The rear of a robot's screen housing is open for assembly and needs closing. The opening faces the way the robot drives and leans 22° downwards.

Datum: centre of the opening, y up.
- Rebate in the housing: 240 × 164 mm, corner radius 26 mm, 2 mm deep. The closed surface should be flush.
- At the bottom, the rebate's rim and ledge are cut away over the middle 86 mm for the housing's steel neck, 80 mm wide and painted. At y -81.5 the neck lies 2.2 mm behind the closed surface.
- Threaded M4 inserts at (±113, ±50).
- A 60 GHz radar, 22 × 16 mm and 3 g, sits against the inside at (0, 69) and must see out through the piece.
- Inside, a screen, its computer, a small loudspeaker and four radars, this one among them: about 12 W of heat, and sound that should get out.
- Openings must keep fingers away from the electronics.
- Wiped daily; opened only for repair.

Needed: 200 a year. The housing is painted white, and this should match.

The radar rules out metal, so the piece is ABS, which 60 GHz passes. A flat sheet 2 mm thick fills the rebate flush. At 200 a year it is routed and painted, with no mould to pay for. A laser would melt the edges, and drive hydrogen cyanide out of the ABS.

The outline is 239 × 163 mm with 25.5 mm corners, leaving 0.5 mm all round for paint and fit. Four 4.5 mm holes meet the inserts. At the neck, a straight lower edge would clear by only 0.18 mm, which paint and the play in the screw holes can use up. So that edge is cut back 2 mm over the middle 86 mm, which leaves about 0.9 mm. The cut's ends have a radius of 2 mm, for a 4 mm cutter.

Heat and sound leave through 14 slots of 32 × 4.5 mm, about 1,950 mm² in all. They are too narrow for a finger. They stand in seven rows of 1, 2, 3, 2, 3, 2 and 1, and the face leans downwards, so drips run off rather than in. The top row ends at y 40 and the radar begins at y 61, so it looks through unbroken sheet and has a flat area to stick to.

The part in CadQuery (millimetres):

```python
"""Head cover. ABS, which the forward presence sensor sees through."""

import cadquery as cq

CLEAR = {3: 3.4, 4: 4.5, 5: 5.5, 6: 6.6, 8: 9, 10: 11}  # clearance holes by thread


def pair(x, y):
    return [(-x, y), (x, y)]


def four(x, y):
    return pair(x, -y) + pair(x, y)


HEAD_W = 244
HEAD_H = 168
HEAD_R = 28
HEAD_RIM = 2
COVER_SCREWS = four(113, 50)
COVER_T = 2
VENT_L, VENT_W, VENT_PITCH, VENT_STEP, VENT_ROWS = 32, 4.5, 42, 12.5, (1, 2, 3, 2, 3, 2, 1)
NECK_NOTCH, NECK_CUT = 86, 2  # width of the housing's notch for the neck, and how far the lower edge is cut back there

inset = HEAD_RIM + 0.5
vents = [
    ((i - (count - 1) / 2) * VENT_PITCH, (row - len(VENT_ROWS) // 2) * VENT_STEP)
    for row, count in enumerate(VENT_ROWS)
    for i in range(count)
]

result = (
    cq.Workplane("XY")
    .box(HEAD_W - 2 * inset, HEAD_H - 2 * inset, COVER_T, centered=(True, True, False))
    .edges("|Z")
    .fillet(HEAD_R - inset)
)
result = result.cut(cq.Workplane("XY").pushPoints(vents).slot2D(VENT_L, VENT_W).extrude(COVER_T))
result = result.cut(  # half a slot in the lower edge, which clears the neck
    cq.Workplane("XY").center(0, inset - HEAD_H / 2).slot2D(NECK_NOTCH, 2 * NECK_CUT).extrude(COVER_T)
)
result = result.cut(cq.Workplane("XY").pushPoints(COVER_SCREWS).circle(CLEAR[4] / 2).extrude(COVER_T))
```
